Design a removable cover for a service opening in the belly of a small aircraft.

- Datum: x from the centreline (right side negative), y aft; mm.
- Opening: x −302 to −171, y 335 to 406, with 1.5 mm corner radii. The cover lies flush with the curved belly.
- Frame behind the opening: a soft foam seal, 1.5 mm thick when free, on a land 2 mm under the belly's outer face.
- Two pads of the frame stand 1.15 mm under that face, with pilot holes for 2.2 mm tapping screws at x −175 and −298, y 370.5.
- A separate stiffening ring, about 116 x 56 mm, is bonded to the cover's inner face.
- Opened for service only, not before each flight.
- Showers, full sun, 45 °C; air load about 0.5 kPa.
- Quantity: 100 a year.

The cover must follow a curved belly and press evenly on a soft seal. I form it from ASA sheet over the belly's own shape, then cut it to 130 x 70 mm with its corners rounded to 1 mm.

That leaves a 0.5 mm gap on every side. ASA grows about 0.4 mm over 130 mm when the sun warms it by 30 K, so the edges stay free of the opening. Square corners would clear its 1.5 mm radii by just under 0.1 mm when cool, but in full sun they would overlap them by about 0.13 mm. Rounding them to 1 mm keeps the 0.5 mm gap round the corners too.

The sheet is 1 mm thick. With its outer face flush, its inner face lies 1 mm above the seal's land, so the 1.5 mm foam is squeezed by a third. The frame's pads stand 0.15 mm behind the sheet and stop the screws from crushing the seal further.

Two 2.8 mm holes take the 2.2 mm tapping screws. Over the 123 mm between them the warm sheet grows by nearly 0.4 mm. Holes of 2.4 mm would give only 0.2 mm of play in all, so the screws would pin the sheet and it might bow off its seal. Holes of 2.8 mm give 0.6 mm; the screw heads, about 4 mm wide, still cover them. Two screws are enough for a cover that is seldom opened, because the bonded ring stiffens the edges between them.

The part in FreeCAD (millimetres):

```python
"""Right service hatch."""

import math
import FreeCAD as App
import Part
from FreeCAD import Vector

PLAN = [(0, 22, 682, 76, 18), (160, 31, 664, 73, 17), (322, 60, 606, 62, 14), (480, 103, 539, 45, 8), (600, 145, 501, 40, 4), (700, 181, 488, 37, 1.5), (800, 219, 499, 34, 0),
        (1000, 297, 551, 29, 0), (1200, 375, 603, 23, 0), (1300, 415, 629, 20, 0), (1400, 465, 655, 17, 0), (1500, 528, 681, 14, 0), (1600, 604, 706, 9, 0)]
CAMBER = 0.17  # of the thickness, well forward as a tailless wing needs it
SKIN = 0.5
STATION_STEP = 40
SERVICE_BAY = (171, 302, 335, 406)
TRIM_R = 1.5  # inside corners of the opening
HATCH_T, HATCH_GAP = 1, 0.5  # plain sheet, and the gap left on every side for it to swell into
SCREW_IN = 4


def station(x):
    """Leading edge, trailing edge, thickness and hump at x, on a fair curve through PLAN."""
    rows, x = [(-PLAN[1][0], *PLAN[1][1:]), *PLAN], abs(x)
    k = max(i for i in range(1, len(rows) - 1) if rows[i][0] <= x)

    def slope(i, n):
        a, b, c = rows[i - 1], rows[i], rows[min(i + 1, len(rows) - 1)]
        before = (b[n] - a[n]) / (b[0] - a[0])
        return before if c is b else (before * (c[0] - b[0]) + (c[n] - b[n]) / (c[0] - b[0]) * (b[0] - a[0])) / (c[0] - a[0])

    h = rows[k + 1][0] - rows[k][0]
    t = (x - rows[k][0]) / h
    return tuple((1 + 2 * t) * (1 - t) ** 2 * rows[k][n] + t * (1 - t) ** 2 * h * slope(k, n) + t * t * (3 - 2 * t) * rows[k + 1][n] + t * t * (t - 1) * h * slope(k + 1, n) for n in (1, 2, 3, 4))


def contour(x, u, side, inset=0):
    """y and z of the upper (side 1) or lower face at the chord fraction u squared, inset under it. NACA four-digit thickness."""
    lead, trail, thick, hump = station(x)

    def outer(u):
        s = u * u
        half = 5 * thick * (0.2969 * u - 0.126 * s - 0.3516 * s**2 + 0.2843 * s**3 - 0.1036 * s**4) + SKIN * s + (side > 0) * hump * 4.2 * u * (1 - s) ** 3
        return lead + (trail - SKIN - lead) * s, side * half + CAMBER * thick * 256 / 27 * s * (1 - s) ** 3

    (y, z), (ya, za), (yb, zb) = outer(u), outer(u - 1e-4), outer(u + 1e-4)
    step = math.hypot(yb - ya, zb - za)
    return y + side * inset * (zb - za) / step, z - side * inset * (yb - ya) / step


def knot_at(x, y, side, inset=0):
    low, high = 0, 1
    for _ in range(30):
        middle = (low + high) / 2
        low, high = (middle, high) if contour(x, middle, side, inset)[0] < y else (low, middle)
    return low


def height(x, y, side, inset=0):
    return contour(x, knot_at(x, y, side, inset), side, inset)[1]


def on_skin(x, y, side=-1):
    """The point of a skin at x, y, and the normal that points out of the wing there."""
    normal = Vector(height(x - 1, y, side) - height(x + 1, y, side), height(x, y - 1, side) - height(x, y + 1, side), 2).normalize() * side
    return Vector(x, y, height(x, y, side)), normal


def stations(x0, x1):
    count = max(round((x1 - x0) / STATION_STEP), 3)
    return [x0 + (x1 - x0) * k / count for k in range(count + 1)]


def layer_line(x, y0, y1, side, inset):
    steps = [k / 8 for k in range(9)]
    points = []
    for t in steps:
        y = y0 + (y1 - y0) * t
        points.append(Vector(x, y, height(x, y, side, inset)))
    curve = Part.BSplineCurve()
    curve.interpolate(Points=points, Parameters=steps)
    return curve.toShape()


def layer(bay, outer, inner, side=-1):
    """A layer that follows a skin over the rectangle bay, between two insets."""
    x0, x1, y0, y1 = bay
    sections = []
    for x in stations(x0, x1):
        a = layer_line(x, y0, y1, side, outer)
        b = layer_line(x, y0, y1, side, inner)
        a0, a1 = a.valueAt(a.FirstParameter), a.valueAt(a.LastParameter)
        b0, b1 = b.valueAt(b.FirstParameter), b.valueAt(b.LastParameter)
        sections.append(Part.Wire([a, Part.makeLine(a1, b1), b, Part.makeLine(b0, a0)]))
    return Part.makeLoft(sections, True, False)


def grown(bay, by):
    return bay[0] - by, bay[1] + by, bay[2] - by, bay[3] + by


def middle(bay):
    return (bay[0] + bay[1]) / 2, (bay[2] + bay[3]) / 2


HATCH_HOLE = 2.8  # for 2.2 screws, with play for the sheet to swell between them
SERVICE_SCREWS = [(x, middle(SERVICE_BAY)[1]) for x in grown(SERVICE_BAY, -SCREW_IN)[:2]]


def hatch(bay, screws=()):
    # cut to leave the same gap along the sides and round the corners
    x0, x1, y0, y1 = grown(bay, -HATCH_GAP)
    outline = Part.makeBox(x1 - x0, y1 - y0, 50, Vector(x0, y0, -50))
    corners = [e for e in outline.Edges if e.BoundBox.ZLength > 49]
    outline = outline.makeFillet(TRIM_R - HATCH_GAP, corners)
    panel = layer(bay, 0, HATCH_T).common(outline)
    for spot in screws:
        point, normal = on_skin(*spot)
        panel = panel.cut(Part.makeCylinder(HATCH_HOLE / 2, 8, point - normal * 4, normal))
    return panel


def make_left_service_hatch():
    return hatch(SERVICE_BAY, SERVICE_SCREWS)


part = make_left_service_hatch()

result = part.mirror(Vector(0, 0, 0), Vector(1, 0, 0))
Part.show(result)
```
